We need the short lever at the heart of a hand press's toggle, 2,000 a year.

Datum: its pivot, a 10 mm pin between column plates 35 mm apart, with a 2 mm washer each side.
- The knee pin is 108.4 mm forward. It runs in two bushes, 14 mm outside and 8 mm long, shared with two 5 mm handle bars welded to the lever's sides.
- A 28 × 18 mm end plate is welded on, 13 mm behind the pivot.
- A stop screw meets the underside about 103 mm forward.

Worst load: 6.4 kN of thrust from the knee, almost along the lever.

With the press open, a knob's rim comes to 125 mm forward of the pivot and 8 mm below the lever's centre line. Leave at least 5 mm.

The thrust runs nearly along the part, so a light closed section is enough. I use 30 × 20 × 2.5 mm tube in S355. Its 30 mm width leaves 1 mm of total side play between the washers, and its flat sides take the handle bars.

The hard spot is the pivot, where two 2.5 mm walls bear on the 10 mm pin: 6,400 / (2 × 10 × 2.5) = 128 MPa, comfortable for this steel.

The front end is sawn at 30°. The underside stops 114 mm from the pivot and the top runs on to 126 mm, so there is metal round the knee bore while the knob's rim keeps about 8 mm of room. A square end at 126 mm would hit it.

The 10 and 14 mm bores are reamed after the bars are welded on, because welding would pull them out of line. Coating follows, with the bores masked.

CAD program (OpenSCAD, mm):

```openscad
// Lever. Origin on the pivot; the mitred nose points to -y and clears the knob when the press is open.

$fn = 96;

TUBE_W = 30;
TUBE_H = 20;
TUBE_WALL = 2.5;
TUBE_R = 3.5;
PIVOT_Y = 267;
LEVER_H = 247;
LEVER_PIVOT = [PIVOT_Y, LEVER_H];
KNEE = [173, 193];
PIVOT_BORE = 10;
PIN_SEAT = 14;
LEVER_TAIL = 13;
LEVER_NOSE = 11.5;
LEVER_MITRE = 30;
LEVER_L = norm(LEVER_PIVOT - KNEE);

module rounded_rect(w, h, r) {
    offset(r = r)
        square([w - 2 * r, h - 2 * r], center = true);
}

// Rectangular tube along z.
module tube(w, h, wall, r, length) {
    linear_extrude(height = length)
        difference() {
            rounded_rect(w, h, r);
            rounded_rect(w - 2 * wall, h - 2 * wall, r - wall);
        }
}

module mitre() {
    translate([0, -LEVER_L - LEVER_NOSE, 0])
        rotate([LEVER_MITRE, 0, 0])
            translate([-2 * LEVER_L, -2 * LEVER_L, -2 * LEVER_L])
                cube([4 * LEVER_L, 2 * LEVER_L, 4 * LEVER_L]);
}

module holes() {
    rotate([0, 90, 0])
        cylinder(h = 2 * TUBE_W, d = PIVOT_BORE, center = true);
    translate([0, -LEVER_L, 0])
        rotate([0, 90, 0])
            cylinder(h = 2 * TUBE_W, d = PIN_SEAT, center = true);
}

module lever() {
    difference() {
        translate([0, LEVER_TAIL, 0])
            rotate([90, 0, 0])
                tube(TUBE_W, TUBE_H, TUBE_WALL, TUBE_R, 2 * LEVER_L);
        mitre();
        holes();
    }
}

lever();
```
